- The upright of a film carriage: it joins the carriage's base and top to a lift slide.
- Datum: the slide's flat mounting face, on the mast's centre line, level with the top of the carriage's 8 mm steel base.
- Slide: four M8 threads, 30 mm to each side, at heights of 367 and 527 mm.
- Base: its edge runs 4 mm ahead of the datum, and from 66 mm right to 89 mm left.
- Top: a plate whose underside is 556 mm up rests on this part and on a shelf joined to it.
- A sensor bracket sits on a side face 62 mm to the right, with two M5 screws 19 mm behind the datum, at 457 and 527 mm.
- Load: a 20 kg reel 171 mm behind the datum and 240 mm to its left, and 150 N of sideways film pull 179 mm behind it.
- Rollers begin 139 mm behind the datum. Indoors, 500 a year.

The reel's weight bends the upright with 196 N × 171 mm = 34 Nm. A flat plate would have to be thick, so this is a channel of 3 mm S235, 147 mm wide with flanges of 45 mm. Its section modulus is about 3,360 mm³, so this causes only 10 MPa. The reel also stands 228 mm left of the channel's middle, which bends it sideways with 196 N × 228 mm = 45 Nm. That way the section modulus is about 28,600 mm³, which adds 2 MPa: 12 MPa in all, at the left flange's edge.

The flanges point away from the mast and stop well short of the rollers. They also close in the ends of the shelf and give the sensor bracket its side face. An open channel is soft in twist, which the film's sideways pull causes; the base and shelf welded across its ends stiffen it.

It is 556 mm long, so that the top plate rests on its upper edge. The channel stands 4 mm inside the base's edges, which leaves a ledge for the weld.

The blank is laser-cut and bent twice. Four 9 mm holes take the slide's bolts, and two 6.4 mm holes take clinch nuts for the bracket, since 3 mm is thin for threads.

The model, in CadQuery:

```python
"""Carriage back, in the cart's frame: x to the left, y to the rear from the rear axle, z up from the floor.

The brief's datum is at (0, 289, 748).
"""

import cadquery as cq

SLIDE_Y = 251
SLIDE_T = 8
TONGUE_D = 30
TONGUE_BOLTS_X = 30
TONGUE_BOLTS_Z = (1115, 1275)
HEAD_X = (-62, 85)
BACK_Y, BACK_T, BACK_FLANGE = SLIDE_Y + SLIDE_T + TONGUE_D, 3, 45
BASE_Z, BASE_T = 740, 8
BASE_TOP = BASE_Z + BASE_T
DECKPLATE_Z = 1304
EYE_Y = 308
EYE_SCREWS_Z = (1205, 1275)
SIDES = (1, -1)
CLEAR = {3: 3.4, 4: 4.5, 5: 5.5, 6: 6.6, 8: 9, 10: 11, 12: 13.5, 16: 17.5}

CLINCH = {4: (5.4, 7.9, 2), 5: (6.4, 8.7, 2), 6: (8.7, 11, 4)}  # hole, body, height
TONGUE_BOLTS = [(side * TONGUE_BOLTS_X, z) for side in SIDES for z in TONGUE_BOLTS_Z]
EYE_SCREWS = [(EYE_Y, z) for z in EYE_SCREWS_Z]

x0, x1 = HEAD_X
height = DECKPLATE_Z - BASE_TOP

inside = (
    cq.Workplane("XY", origin=(x0 + BACK_T, BACK_Y + BACK_T, BASE_TOP))
    .box(x1 - x0 - 2 * BACK_T, BACK_FLANGE, height, centered=False)
    .edges("|Z and <Y")
    .fillet(BACK_T)
)
tongue_holes = (
    cq.Workplane("XZ", origin=(0, BACK_Y, 0))
    .pushPoints(TONGUE_BOLTS)
    .circle(CLEAR[8] / 2)
    .extrude(-10)
)
eye_holes = (
    cq.Workplane("YZ", origin=(x0, 0, 0))
    .pushPoints(EYE_SCREWS)
    .circle(CLINCH[5][0] / 2)
    .extrude(10)
)

result = (
    cq.Workplane("XY", origin=(x0, BACK_Y, BASE_TOP))
    .box(x1 - x0, BACK_FLANGE, height, centered=False)
    .edges("|Z and <Y")
    .fillet(2 * BACK_T)
    .cut(inside)
    .cut(tongue_holes)
    .cut(eye_holes)
)
```
